Each wheel of a small tracked robot turns on a fixed M6 bolt, and this spacer keeps the wheel off the hull. Measured from the hull plate's outer face, where the bolt passes a hole or slot 6.4 mm wide, the spacer fills the first 16.5 mm, up to a second spacer 11 mm across; the bolt clamps the stack with 1,000 N. The hardest loaded axle is the front idler's: it sits at the front end of a slot that runs on 2.5 mm to the rear, and the track pulls it to the rear. The track bends this axle at the hull with 0.5 N m in normal driving and 1.24 N m for a second when jammed, all indoors and dry, and 20,000 are needed a year.

The spacer must stay flat on the hull while the track pulls the axle sideways. Round a plain hole, a ring stays in full contact up to F (R² + r²) / 4R. For a plain end, 11 mm outside with a 6.5 mm bore, that is 1,000 × (5.5² + 3.24²) / 22 = 1.85 N m, above the 1.24 N m of a jam. If the nylon relaxes to half the clamp load, 0.93 N m still covers normal driving, but a jam then opens one edge. Over a slot the contact is smaller, to be tested. At the idler such an end would miss the need: the slot takes away contact on the very side that is pressed. The 47 mm² left has its middle 1.22 mm in front of the bolt's axis, and the clamp force may pass only 1.67 mm behind that middle before the front edge lifts, so the limit is about 1,000 × (1.67 - 1.22) = 0.45 N m. Normal driving would already lift the edge and a jam would go far beyond; at half the clamp load the limit is 0.23 N m, less than half of what normal driving brings. So the hull end has a flange, 16 mm across and 3 mm thick, as wide as the hull plate is round the idler's bolt. Without its outermost 0.3 mm, where the plate's edge is broken, 138 mm² bears on the plate. The middle of that is 0.43 mm in front of the axis, and the clamp force may pass 2.41 mm behind it, so the flange stays flat up to about 1,000 × (2.41 - 0.43) = 2 N m, enough for a jam; at half the clamp load it is 1 N m, which covers normal driving, but a jam still opens one edge. The bolt should be tightened again after the first run.

At 20,000 a year a small mould pays, so the part is PA6 moulded over a core pin. The clamp presses it with about 1,000 / 60 = 17 MPa. Bore and outside lean 0.5° to release from the mould. The gate is on the side, because a gate mark on either end would keep it from seating squarely.

The part in build123d (millimetres):

```python
"""Long spacer."""

from math import radians, tan
from build123d import *

HULL_HALF = 70
TRACK_X = 94.5
WHEEL_W = 12
BEARING_W = 6
BEARING_SUNK = 1
BEARING_X = TRACK_X + WHEEL_W / 2 - BEARING_SUNK - BEARING_W
SPACER_D, SHORT_SPACER = 11, 7
FLANGE_D, FLANGE_T = 16, 3  # keeps the hull end flat over the idler's slot
LONG_SPACER = BEARING_X - HULL_HALF - SHORT_SPACER


def outline(*corners):
    """A face through corners (x, y) or (x, y, radius)."""
    points = [c[:2] for c in corners]
    if sum(a[0] * b[1] - a[1] * b[0] for a, b in zip(points, points[1:] + points[:1])) < 0:
        points.reverse()
    with BuildSketch(mode=Mode.PRIVATE) as face:
        Polygon(*points, align=None)
        for x, y, radius in (c for c in corners if len(c) == 3):
            fillet(face.vertices().sort_by_distance((x, y, 0))[0], radius)
    return face.sketch


def turned(*profile):
    """A solid of revolution about z through (radius, z)."""
    with BuildPart(mode=Mode.PRIVATE) as part:
        with BuildSketch(Plane.XZ):
            add(outline(*profile))
        revolve(axis=Axis.Z)
    return part.part


length = LONG_SPACER

lean = length * tan(radians(0.5))
flange_lean = FLANGE_T * tan(radians(0.5))

# The hull end lies at z = 0
result = turned(
    (3.1 + lean, 0), (FLANGE_D / 2, 0), (FLANGE_D / 2 - flange_lean, FLANGE_T), (SPACER_D / 2 - flange_lean, FLANGE_T, 0.5),
    (SPACER_D / 2 - lean, length), (3.1, length))
```
